- Task: carry the drive of a robot's last axis from a belt pulley to a mitre gear inside the wrist.
- All positions run outward from the point where the two gear axes cross.
- Mitre gear: from 12 to 26 mm, bore 10 mm, key 3 × 3 × 8 mm. A 0.5 mm shim lies behind it.
- Inner ball bearing: 15 × 28 × 7 mm, from 26.5 mm.
- Lip seal: for an 18 mm shaft, from 38 to 44 mm. Semi-fluid grease lies on the gear's side.
- Outer ball bearing: 15 × 32 × 9 mm, from 49 mm, then a loose 5 mm spacer.
- Pulley: from 63 to 75.5 mm, bore 14 mm, key 5 × 5 × 10 mm.
- Gear and pulley are each held by an M4 screw in the shaft's end.
- The shaft enters its housing gear end first, through the seal.
- 0.64 N m rated, up to 5000 rpm, both ways.
- 400 a year.

Strength is not the issue: 0.64 N m in the 10 mm end makes about 3 MPa. The bores fix the diameters, and the seal decides the steel. At 5000 rpm its lip runs at 4.7 m/s, so I take 42CrMo4, harden the land by induction to 52 HRC and grind it to Ra 0.4.

The shaft is turned in steps of 10, 15, 18, 15 and 14 mm, 62.5 mm long in all. The 18 mm land doubles as the shoulder for both bearings. Its inner end starts with a slender cone, 1.5 mm long, that opens the lip as the shaft goes in.

Each clamped stack must close on its parts and not on the shaft. So the 10 mm end stops 0.5 mm short of the gear's face, and its step hides 0.5 mm inside the bearing. The outer journal ends 0.5 mm before the pulley, and the shaft 0.5 mm inside it.

The model, in CadQuery:

```python
"""Cross shaft. z runs outward along it from the point where the two gear axes cross."""

import math
import cadquery as cq

DRILL_POINT = 140
JOURNAL_PRESS = 0.01
PITCHES = {3: 0.5, 4: 0.7, 5: 0.8, 6: 1, 8: 1.25, 10: 1.5, 12: 1.75, 14: 2, 16: 2}

J4_MOTOR_SHAFT, J4_MOTOR_SHAFT_LENGTH, J4_MOTOR_KEY = 14, 23, (5, 5, 10)
MOTOR_COLLAR = 11
WEB = 52
PULLEY_Y = WEB + MOTOR_COLLAR
BEARINGS = {6002: (15, 32, 9), 6004: (20, 42, 12), 6808: (40, 52, 7), 6902: (15, 28, 7)}
MITRE_SEAL, RING_SEAL, LIP_LEAD = (18, 26, 6), (13, 25, 5), (0.5, 1.5)  # bore, diameter, width; depth and length of the cone that leads a lip onto its land
INNER_BEARING_Y = 26.5
OUTER_BEARING_Y = 49
MITRE_BACK = 26
MITRE_LENGTH = 14
MITRE_BORE = 10
SMALL_KEY = (3, 3, 8)
MITRE_KEY_AT = 19
PULLEY_KEY_AT = 6
SHAFT_END = MITRE_BACK - MITRE_LENGTH + 0.5
CROSS_SHAFT_END = PULLEY_Y + J4_MOTOR_SHAFT_LENGTH - MOTOR_COLLAR


def turned(profile):
    """Revolves (radius, height) points about z."""
    return cq.Workplane("XZ").polyline(profile).close().revolve(360, (0, 0), (0, 1))


def tapped_hole(d, depth):
    """Threads are drawn plain at their major diameter, with the tap drill running on below them."""
    pitch = PITCHES[d]
    r, core = d / 2, round(d - pitch, 1) / 2
    drilled = depth + 3 * pitch
    point = core / math.tan(math.radians(DRILL_POINT / 2))
    return turned([(0, -drilled - point), (core, -drilled), (core, -depth), (r, -depth), (r, 0), (0, 0)])


def key_depth(key):
    """DIN 6885: how deep the key lies in its shaft."""
    return {3: 1.8, 5: 3, 6: 3.5}[key[0]]


def key_face(key, shaft, z):
    """The floor of a keyway on the +x side of a shaft along z."""
    return cq.Plane(origin=(shaft / 2 - key_depth(key), 0, z), xDir=(0, 0, 1), normal=(1, 0, 0))


def keyway(key, shaft, z):
    return cq.Workplane(key_face(key, shaft, z)).slot2D(key[2], key[0]).extrude(key[1])


def journal(number):
    """The diameter on which a bearing's inner ring is pressed."""
    return BEARINGS[number][0] + JOURNAL_PRESS


SEAL_LANDS = (MITRE_SEAL[0], RING_SEAL[0])  # induction hardened and plunge ground


def shaft_profile(start, steps):
    """A stepped shaft from (diameter, end) steps, with a lead-in on each step that something is pushed over; a seal's land has a slender one."""
    points, widest = [], max(range(len(steps)), key=lambda k: steps[k][0])
    for k, (d, end) in enumerate(steps):
        c, length = LIP_LEAD if d in SEAL_LANDS else (0.3, 0.3)
        if k <= widest:
            points += [(d / 2 - c, start), (d / 2, start + length), (d / 2, end)]
        else:
            points += [(d / 2, start), (d / 2, end - length), (d / 2 - c, end)]
        start = end
    return points


CROSS_SHAFT_STEPS = [
    (MITRE_BORE - 0.02, INNER_BEARING_Y + 0.5),
    (journal(6902), INNER_BEARING_Y + BEARINGS[6902][2]),
    (MITRE_SEAL[0], OUTER_BEARING_Y),
    (journal(6002), PULLEY_Y - 0.5),
    (J4_MOTOR_SHAFT - 0.02, CROSS_SHAFT_END),
]
CROSS_SHAFT_KEYS = [(SMALL_KEY, MITRE_BORE, MITRE_KEY_AT), (J4_MOTOR_KEY, J4_MOTOR_SHAFT, PULLEY_Y + PULLEY_KEY_AT)]

mitre_end_tap = tapped_hole(4, 9.5).rotate((0, 0, 0), (1, 0, 0), 180).translate((0, 0, SHAFT_END))
pulley_end_tap = tapped_hole(4, 9).translate((0, 0, CROSS_SHAFT_END))

part = turned([(0, SHAFT_END), *shaft_profile(SHAFT_END, CROSS_SHAFT_STEPS), (0, CROSS_SHAFT_END)])
for key in CROSS_SHAFT_KEYS:
    part = part.cut(keyway(*key))

result = part.cut(mitre_end_tap).cut(pulley_end_tap)
```
